Road wheel for a light solar toy car, the same at all four corners.

Datum: the end face of the axle, with distances inboard along it.

- Axle: plain 2 mm steel rod with a 0.2 mm end chamfer, running 17 mm above the floor.
- The wheel must find its own place on the axle's end and stay there, pressed on by a pupil's thumb.
- The nearest part on the axle, a pulley, starts 19 mm inboard.
- Drive torque: up to 2.9 mN m, which one wheel may have to carry alone.
- Load: about 0.2 N in running, 4.3 N when a hand presses on the car.
- The car weighs under 80 g in all, so every gram counts, and the cost target allows no separate tyre.
- Smooth floors and dry playgrounds.
- 200,000 a year.

The axle's height sets the diameter at 34 mm. To save weight the wheel is a cup 10 mm wide, open toward the car, with a 2.2 mm face and five windows. A low wall around each window stiffens the face from inside. It is moulded in PP in one piece, tread included.

The hub guides the axle in a 2.1 mm bore, and only three ribs at 1.9 mm grip it, over about 3 mm. This keeps the push within a thumb's reach, about 35 N by estimate, with ample grip for 2.9 mN m. The axle's end stops on a 1.2 mm hub floor, so 8.8 mm of wheel lies inboard, well short of the pulley.

The tread has four rows of 80 blocks, staggered by half a block. The mould parts in the middle of the tread. The outer rows lie 0.3 mm lower and each row tapers by 1°, so the blocks release without slides.

CAD program (FreeCAD, mm):

```python
"""Wheel. A cup with its open rim on z = 0. The axle's end, the brief's datum, stops at z = 8.8, and inboard is toward -z. The tread's rows step down from the parting line in its middle."""

import math
import FreeCAD as App
import Part
from FreeCAD import Vector

DRAFT = 1
LEAD_IN = 0.3  # at the mouths of pressed bores
EDGE_R, ROOT_R = 0.3, 0.5  # moulded edges and inside corners
WALL_LEAN = 0.3  # run of a shallow recess's wall
GRIP_D = 1.9  # across the crests of the ribs, pressed on a plain 2 mm shaft
HUB_BORE = 2.1  # it guides the shaft, and only its ribs grip
RIBS, RIB_ANGLE, RIB_L, RIB_RAMP = 3, 25, 3.7, 0.6  # a thumb presses a wheel on with 35 N; it carries ten times the axle's torque at standstill
WHEEL_D, WHEEL_W = 34, 10
TREAD_W, TREAD_BLOCKS = 9, 80
TREAD_DEPTH, TREAD_STEP = 0.25, 0.3  # the outer rows lie a step below the middle ones
GAP_FLOOR, GAP_FLANK = 0.3, 35
SHOULDER_D, SHOULDER_RISE = 28.8, 0.4
SIPE_CIRCLE, SIPE_L, SIPE_W, SIPE_DEPTH, SIPE_SLANT = 31.4, 2.4, 0.25, 0.15, 40
FACE_D = 26.4
FACE_T = 2.2
FACE_MOAT = 1.2  # depth of the groove between face and shoulder
RIM_BORE = 31
RING_D, RING_W, RING_DEPTH = 3.9, 0.6, 0.3
HUB_D = 4.6
HUB_FLOOR = 1.2
WINDOWS, WINDOW_R, WINDOW_SPAN = 5, 11, 40
WINDOW_BELLY, WINDOW_NOSE_FROM, WINDOW_NOSE_TO = Vector(8.5, -1.4, 0), Vector(6.2, -1.5, 0), Vector(4.7, 0.8, 0)
WINDOW_WALL, WINDOW_DEPTH = 0.9, 3  # a low wall stiffens each window from inside
SLOPE = math.tan(math.radians(DRAFT))
ORIGIN, AXIS = Vector(0, 0, 0), Vector(0, 0, 1)


def polar(radius, angle):
    return Vector(radius * math.cos(math.radians(angle)), radius * math.sin(math.radians(angle)), 0)


def polar_copies(shape, count, start=0):
    """Copies of a shape, evenly spaced about z from a start angle."""
    return [shape.rotated(ORIGIN, AXIS, start + i * 360 / count) for i in range(count)]


def half_section(points):
    """The outline (radius, height) of a round piece, ready to revolve about z. A third number rounds that corner; the first and last corners stay sharp."""
    corners = [Vector(point[0], 0, point[1]) for point in points]
    edges, last = [], corners[-1]
    for i, point in enumerate(points):
        corner = corners[i]
        if len(point) == 3:
            rounding = point[2]
            back = (corners[i - 1] - corner).normalize()
            ahead = (corners[i + 1] - corner).normalize()
            half = back.getAngle(ahead) / 2
            run = rounding / math.tan(half)
            middle = corner + (back + ahead).normalize() * (rounding / math.sin(half) - rounding)
            start, end = corner + back * run, corner + ahead * run
            edges.append(Part.LineSegment(last, start).toShape())
            edges.append(Part.Arc(start, middle, end).toShape())
            last = end
        else:
            edges.append(Part.LineSegment(last, corner).toShape())
            last = corner
    return Part.Face(Part.Wire(edges))


def make_grip_ribs(end):
    """Ribs in a hub's bore, for a shaft that comes from below. They ramp up out of its wall and run on to its upper end, so that the core pin draws freely."""
    crest, root, start = GRIP_D / 2, HUB_BORE - GRIP_D / 2, end - RIB_L
    rib = half_section([(root, start), (root, end), (crest, end), (crest, start + RIB_RAMP)]).revolve(ORIGIN, AXIS, RIB_ANGLE)
    return polar_copies(rib, RIBS, RIB_ANGLE)


def long_bore(mouth, end):
    """The wall of a long hub's bore from its upper end down to its mouth: the stretch for the ribs, the drafted guide and the lead-in."""
    bore, start = HUB_BORE / 2, end - RIB_L
    wide = bore + (start - mouth) * SLOPE
    return [(bore, end), (bore, start), (wide, mouth + LEAD_IN), (wide + LEAD_IN, mouth)]


def make_tread_gap(crest, start, way):
    """The room between two tread blocks, from height start over one row; it leans inward toward its open end, as the row's crest does."""
    reach = 2 * TREAD_DEPTH
    spread = GAP_FLOOR / 2 + reach * math.tan(math.radians(GAP_FLANK))
    bottom = crest - TREAD_DEPTH
    points = [
        Vector(bottom, -GAP_FLOOR / 2, start), Vector(bottom + reach, -spread, start),
        Vector(bottom + reach, spread, start), Vector(bottom, GAP_FLOOR / 2, start)]
    profile = Part.Face(Part.makePolygon(points + points[:1]))
    return profile.extrude(Vector(-SLOPE, 0, way).normalize() * (TREAD_W / 4 + SHOULDER_RISE))


def tangent_arc(before, end):
    """An arc that carries on smoothly from the end of another edge."""
    start, tangent = before.valueAt(before.LastParameter), before.tangentAt(before.LastParameter)
    chord = end - start
    bisector = tangent + chord * (1 / chord.Length)
    middle = start + bisector * (chord.Length / bisector.Length ** 2)
    return Part.Arc(start, middle, end).toShape()


def corner_arc(first, second, corner, rounding):
    """Start, middle and end of the arc that rounds the corner between two arcs, inside both of their circles."""
    a, b = first.Curve, second.Curve
    line = b.Center - a.Center
    gap = line.Length
    line.normalize()
    near, far = a.Radius - rounding, b.Radius - rounding
    along = (near ** 2 - far ** 2 + gap ** 2) / (2 * gap)
    aside = math.sqrt(near ** 2 - along ** 2)
    across = Vector(-line.y, line.x, 0)
    centres = [a.Center + line * along + across * side for side in (aside, -aside)]
    centre = min(centres, key=lambda point: (point - corner).Length)
    return (a.Center + (centre - a.Center).normalize() * a.Radius,
            centre + (corner - centre).normalize() * rounding,
            b.Center + (centre - b.Center).normalize() * b.Radius)


row, middle, floor = TREAD_W / 4, TREAD_W / 2, WHEEL_W - FACE_T
crest, taper, moat = WHEEL_D / 2, row * SLOPE, WHEEL_W - FACE_MOAT
lower = crest - taper - TREAD_STEP
shoulder = TREAD_W + SHOULDER_RISE
hub, ring, depth = HUB_D / 2, RING_D / 2, WHEEL_W - HUB_FLOOR
ribs = make_grip_ribs(depth)
section = half_section([
    (0, depth), *long_bore(0, depth),
    (hub, 0), (hub + floor * SLOPE, floor, ROOT_R), (RIM_BORE / 2 - floor * SLOPE, floor, ROOT_R), (RIM_BORE / 2, 0),
    (lower - taper, 0), (lower, row), (crest - taper, row), (crest, middle),
    (crest - taper, middle + row), (lower, middle + row), (lower - taper, TREAD_W),
    (SHOULDER_D / 2, shoulder), (SHOULDER_D / 2 - WALL_LEAN, moat), (FACE_D / 2 + WALL_LEAN / 3, moat), (FACE_D / 2, WHEEL_W),
    (ring + RING_W / 2, WHEEL_W), (ring + RING_W / 4, WHEEL_W - RING_DEPTH), (ring - RING_W / 4, WHEEL_W - RING_DEPTH), (ring - RING_W / 2, WHEEL_W),
    (0, WHEEL_W)])
odd_rows = [make_tread_gap(lower, row, -1), make_tread_gap(crest, middle, 1)]
even_rows = [make_tread_gap(crest, middle, -1), make_tread_gap(lower, middle + row, 1)]

heel, toe = polar(WINDOW_R, 0), polar(WINDOW_R, WINDOW_SPAN)
brow = polar(WINDOW_R, WINDOW_SPAN / 2)
outer = Part.Arc(toe, brow, heel).toShape()
belly = Part.Arc(heel, WINDOW_BELLY, WINDOW_NOSE_FROM).toShape()
nose = tangent_arc(belly, WINDOW_NOSE_TO)
back = tangent_arc(nose, toe)
back_middle = back.valueAt((back.FirstParameter + back.LastParameter) / 2)
heel_arc = corner_arc(outer, belly, heel, EDGE_R)
toe_arc = corner_arc(back, outer, toe, EDGE_R)
window = Part.Face(Part.Wire([
    Part.Arc(toe_arc[2], brow, heel_arc[0]).toShape(),
    Part.Arc(*heel_arc).toShape(),
    Part.Arc(heel_arc[2], WINDOW_BELLY, WINDOW_NOSE_FROM).toShape(),
    nose,
    Part.Arc(WINDOW_NOSE_TO, back_middle, toe_arc[0]).toShape(),
    Part.Arc(*toe_arc).toShape()]))
window_wall = window.makeOffset2D(WINDOW_WALL)

wheel = section.revolve(ORIGIN, AXIS, 360)
wall = window_wall.translated(Vector(0, 0, floor)).extrude(Vector(0, 0, FACE_T - WINDOW_DEPTH))
wheel = wheel.fuse(ribs + polar_copies(wall, WINDOWS)).removeSplitter()
opening = window.translated(Vector(0, 0, WHEEL_W)).extrude(Vector(0, 0, -WINDOW_DEPTH))
wheel = wheel.cut(polar_copies(opening, WINDOWS))
sipe = Part.makeBox(SIPE_L, SIPE_W, FACE_MOAT, Vector(-SIPE_L / 2, -SIPE_W / 2, 0))
sipe = sipe.rotated(ORIGIN, AXIS, -SIPE_SLANT).translated(Vector(SIPE_CIRCLE / 2, 0, TREAD_W - SIPE_DEPTH))
wheel = wheel.cut(polar_copies(sipe, TREAD_BLOCKS))
for gaps, stagger in ((odd_rows, 0), (even_rows, 180 / TREAD_BLOCKS)):
    wheel = wheel.cut([copy for gap in gaps for copy in polar_copies(gap, TREAD_BLOCKS, stagger)])

result = wheel.removeSplitter()
Part.show(result)
```
